- Single-use carrier that holds a needle's guide ball in the middle of an aiming robot's ring. 50 robots use about 100 each a year: 5,000.
- Datum: the ball's centre, z up.
- Ball: 12 mm, with a stem about 4 across pointing down; it tilts 15° any way, freely. It goes in from above.
- Retainer: a flat ring, 18.9 across, lies at z = 0 over the ball and is welded on. Its ridge, at radius 7.8, is 0.9 wide and 0.6 high and melts down by 0.2.
- Robot's ring: bore 71. Three notches, 7 wide, reach 38.6. Slots beside them run from z −2.7 to 1.9 and reach 38.2, but only 37 above 0.7. One slot is deeper and reaches 38.4: there a ball plunger clicks in behind the tip, and presses the other two tips onto their slots' walls. The carrier drops in and turns 17°, until its spokes meet three pins.
- Hand load: 10 N in any direction.
- Sterile packed; must not hide the skin or show under X-rays. Cheap.

At 5,000 a year and thrown away after each case, this is a moulded part. Clear polycarbonate lets the doctor see the skin and lets X-rays pass.

The hub is 23 across and forms the lower half of the socket, 12.2 in diameter. It ends at z = −3.6, where the opening is 9.8: the 12 mm ball can't fall through, and the stem has room to tilt. A 19 mm pocket takes the retainer. The weld groove is 0.4 deep and 1.4 wide, so the 0.6 ridge touches first and its melt has somewhere to go.

Three curved spokes, 4.4 thick, end in tips 6.4 wide. The tips are cut down to z = 0.6 beyond radius 36.7, to match the slots. If each takes a third of 10 N over 26 mm, the bending stress is about 87 / 21 = 4 MPa.

The mould parts at the ball's centre, and the walls have 1° of draft both ways. So has the step in each tip: its wall is only 1.2 high, but a straight cut would leave it upright, to scrape along the steel as the mould opens. The draft takes 0.02 off the radius at its top.

The model, in CadQuery:

```python
"""Holder spider."""

import math
import cadquery as cq

ARMS = (0, 120, 240)
PLAY = 0.1
RING_R = 44.5
RING_T = 8
ROOT_R = 2
LOCK_TURN = 90
SLOT_R = 38.2
KEY_R, KEY_Z = 37, 0.7                  # a step under each lip: a holder that lies upside down doesn't turn
SPIDER_Z, SPIDER_HUB_D, SPIDER_HUB_Z = (-2.6, 1.8), 23, -3.6
TAB_W, TAB_X, TAB_NOSE_R, TAB_R = 6.4, 34, 8, 0.4
SPOKE_START, SPOKE_INNER = 103, ((8, 5), (21, 4.2))
DRAFT = 1                               # spider, retainer and ball are moulded, and part at the ball's centre or on the retainer's top
RETAINER_D = 19
GUIDE_PLAY = 0.2
WELD_R, WELD_GROOVE = 7.8, (1.4, 0.4)   # the retainer is ultrasonically welded into a flash groove
GUIDE_BALL_D = 12


def polar(r, turn):
    return r * math.cos(math.radians(turn)), r * math.sin(math.radians(turn))


def turned(point, turn):
    x, y = point
    return polar(math.hypot(x, y), math.degrees(math.atan2(y, x)) + turn)


def round_piece(points):
    """A round piece, from the (radius, z) corners of its half section."""
    return cq.Workplane("XZ").polyline(points).close().revolve(360, (0, 0, 0), (0, 1, 0))


EDGE = 0.3                              # radial gap between the tips' step and the slots'


def tab_corner(width, reach, nose_r, r):
    """The ends of the rounding between a tip's side and its nose, for a spoke along +x."""
    nose_x = reach - nose_r
    x, y = math.sqrt((nose_r - r) ** 2 - (width / 2 - r) ** 2), width / 2 - r
    scale = nose_r / (nose_r - r)
    return (nose_x + x, width / 2), (nose_x + x * scale, y * scale)


def root_corner(hub, r):
    """The rounding between a spoke's inner side and the hub: its end on the spoke, and its angle on the hub."""
    inner = cq.Edge.makeThreePointArc(
        cq.Vector(TAB_X - 0.5, -TAB_W / 2), cq.Vector(*SPOKE_INNER[1]), cq.Vector(*SPOKE_INNER[0])
    )
    center, inner_r = inner.arcCenter(), inner.radius()
    a, b, c = hub + r, inner_r - r, math.hypot(center.x, center.y)
    turn = math.degrees(math.atan2(center.y, center.x) + math.acos((a**2 + c**2 - b**2) / (2 * a * c)))
    x, y = polar(a, turn)
    scale = inner_r / b
    return (center.x + (x - center.x) * scale, center.y + (y - center.y) * scale), turn


def drafted(height, angle=DRAFT):
    return height * math.tan(math.radians(angle))


def weld_ring(root, tip):
    """The groove that takes the retainer's ridge."""
    return round_piece([(WELD_R - root / 2, 0), (WELD_R - tip / 2, -WELD_GROOVE[1]), (WELD_R + tip / 2, -WELD_GROOVE[1]), (WELD_R + root / 2, 0)])


hub = SPIDER_HUB_D / 2
side, nose = tab_corner(TAB_W, SLOT_R, TAB_NOSE_R, TAB_R)
root, root_turn = root_corner(hub, ROOT_R + PLAY)
hub_turn = (root_turn + 360 / len(ARMS) + SPOKE_START) / 2      # the middle of the bare hub before a spoke

plan = cq.Workplane("XY").moveTo(*polar(hub, root_turn + LOCK_TURN))
for arm in reversed(ARMS):
    turn = arm + LOCK_TURN
    plan = (
        plan.threePointArc(polar(hub, hub_turn + turn), polar(hub, SPOKE_START + turn))
        .tangentArcPoint(turned((TAB_X + 0.5, TAB_W / 2), turn), relative=False)
        .lineTo(*turned(side, turn))
        .tangentArcPoint(turned(nose, turn), relative=False)
        .tangentArcPoint(turned((nose[0], -nose[1]), turn), relative=False)
        .tangentArcPoint(turned((side[0], -side[1]), turn), relative=False)
        .lineTo(*turned((TAB_X - 0.5, -TAB_W / 2), turn))
        .threePointArc(turned(SPOKE_INNER[1], turn), turned(root, turn))
        .tangentArcPoint(polar(hub, root_turn + turn), relative=False)
    )
plan = plan.close()

upper = plan.extrude(SPIDER_Z[1], combine=False, taper=DRAFT)
lower = plan.toPending().extrude(SPIDER_Z[0], combine=False, taper=DRAFT)

step_r, step_z = KEY_R - EDGE, KEY_Z - PLAY                # each tip is stepped like its slot, and the step's wall has draft too
step = round_piece([(step_r, step_z), (RING_R, step_z), (RING_R, RING_T), (step_r - drafted(RING_T - step_z), RING_T)])
boss = round_piece([(0, SPIDER_Z[0]), (0, SPIDER_HUB_Z), (hub - 1 - drafted(SPIDER_Z[0] - SPIDER_HUB_Z), SPIDER_HUB_Z), (hub - 1, SPIDER_Z[0])])
retainer_seat = round_piece([(0, 0), (RETAINER_D / 2, 0), (RETAINER_D / 2 + drafted(SPIDER_Z[1]), SPIDER_Z[1]), (0, SPIDER_Z[1])])

spider = (
    upper.union(lower)
    .cut(step)
    .union(boss)
    .cut(retainer_seat)
    .cut(weld_ring(WELD_GROOVE[0], WELD_GROOVE[0] - PLAY))
    .cut(cq.Workplane("XY").sphere((GUIDE_BALL_D + GUIDE_PLAY) / 2))
)

result = spider
```
